A turning water nozzle on a pool cleaner is open at its foot, and this piece closes it and guides it on the fixed feed tube. With the piece's lower face as datum, the ASA nozzle has a recess 70.2 mm across and 2 mm deep, with a ledge inward to 67.2 mm and an open chamber above; the tube is 39.74 mm across at the datum and narrows upward by 0.55° a side; a polythene washer, 40.4 by 45 mm, carries the piece from below. The chamber holds 0.3 bar at work and 1 bar if the outlet blocks, the nozzle makes half a turn at every wall, little water may escape, and 50,000 are made a year.

It has to seal to the nozzle for good and still run on the tube, so I mould it in ASA like the nozzle and weld it to the ledge. A rubbing seal would brake a nozzle that has little torque to turn it, so the running side relies on clearance alone.

The disc is 70 mm across and 2 mm thick, flush with the nozzle's foot. At 1 bar, taken as a plain cantilever 13.6 mm long, it sees 0.1 × 13.6² / 2 ÷ (2² / 6) = 14 MPa, well within ASA's strength.

A sleeve with a 2 mm wall rises into the chamber, 7 mm over the datum. It makes the bearing longer and the leak path narrow for more than the disc's thickness. Its bore is 40.04 mm and narrows upward almost as the tube does, so the gap stays near 0.15 mm a side and the draft costs nothing. A chamfered mouth leads it over the tube.

The model, in build123d:

```python
"""Nozzle ring. Closes the nozzle's foot and is its lower bearing."""

import math
from build123d import *

DRAFT, LONG_DRAFT = 0.6, 0.55  # ribs, bosses and bores; deep walls
CLOSE = 0.15  # a side, where the gap must also keep water or sand back
NOZZLE_Z = 94
NOZZLE_TOP = 162
RING_D, RING_T, RING_SLEEVE = 70, 2, 7
THRUST, END_PLAY = (40.4, 45, 1.2), 0.8  # washer: bore, outside, thickness
TUBE_D = 38.4
COLLAR_SEAT = NOZZLE_TOP + THRUST[2] + END_PLAY


def slope(length, draft=DRAFT):
    return abs(length) * math.tan(math.radians(draft))


def section(*points):
    """Half section (r, z) of a round piece; a third number rounds that corner."""
    with BuildSketch(Plane.XZ) as half:
        with BuildLine():
            Polyline(*[p[:2] for p in points], close=True)
        make_face()
        for r, z, radius in (p for p in points if len(p) == 3):
            fillet(half.vertices().sort_by_distance((r, z, 0))[0], radius)
    return half.sketch


def journal(z):
    """The radius of the feed tube where the nozzle runs on it."""
    return TUBE_D / 2 + slope(COLLAR_SEAT - z, LONG_DRAFT)


bore = journal(NOZZLE_Z) + CLOSE
with BuildPart() as ring:
    revolve(section(
        (bore + 0.5, 0), (RING_D / 2, 0), (RING_D / 2 - 0.05, RING_T), (bore + 2.1, RING_T),  # disc
        (bore + 2, RING_SLEEVE), (bore - slope(RING_SLEEVE), RING_SLEEVE), (bore, 0.5),  # bearing sleeve
    ), Axis.Z)

result = ring.part
```
